Core and coils of this transformer, 6.3 t, hang under the tank's cover on four posts, two at each end. Design the piece that joins one pair of posts to the cover. The datum is on the cover's underside, midway between the posts, with x toward the tank's end.

- The posts are 80 square, at y = ±205, and their feet end 172 below the cover. Each carries 15.5 kN down, and in transport 15.5 kN along x at its foot.
- Two lifting lugs stand on the 12 mm cover at x = -42, y = ±260. They are 84 wide along x.
- At one end of the tank, a gas pipe's 43 mm hole lies at x = -80, y = 0. Gas from the tank's end must be able to reach it.
- The tank's mouth ends at x = 90 and y = ±410.

It sits in oil at up to 95 °C. Build 400 a year, two per transformer.

The posts don't stand under the lugs, so something stiff must lead the weight across, and 12 mm of cover alone is thin for that. I use a plain S235 flat bar, 100 x 40, sawn 640 long and welded under the cover. It needs no holes.

Post and lug are 55 mm apart along the bar, which bends it with 15,500 × 55 / (100 × 40² / 6) = 32 MPa. Their 42 mm offset across it adds some twist.

The width of 100 leaves 10 mm on either side of a post for its weld and stays 8 mm clear of the gas pipe's hole. In transport, both posts together load the welds along the bar's long edges with 2 × 15,500 × 172 / (100 × 640) = 83 N/mm.

At 640 the bar passes the lugs by about 50 mm but stops 90 mm short of the mouth's sides. Gas from the tank's end can flow round it to the pipe. A bar across the full width would trap a pocket 40 mm deep.

CAD program (build123d, mm):

```python
"""Hanger bar. Across the cover's underside: it leads the weight of core and coils from two posts to two lugs, and their thrust into the cover.
Drawn up from its lower face at z = 0; the cover's underside, the brief's datum, is at z = 40."""

from build123d import *

HANGER_BAR = (100, 640, 40)


def flat(outline, t, holes=()):
    """An outline with holes (x, y, d), t thick from z = 0."""
    with BuildPart() as part:
        with BuildSketch():
            add(outline)
            for size in sorted({d for _, _, d in holes}):
                with Locations(*[(x, y) for x, y, d in holes if d == size]):
                    Circle(size / 2, mode=Mode.SUBTRACT)
        extrude(amount=t, dir=(0, 0, 1))
    return part.part


def plate(length, width, t, holes=(), corner=0):
    with BuildSketch() as outline:
        Rectangle(length, width)
        if corner:
            fillet(outline.vertices(), corner)
    return flat(outline.sketch, t, holes)


result = plate(*HANGER_BAR)
```
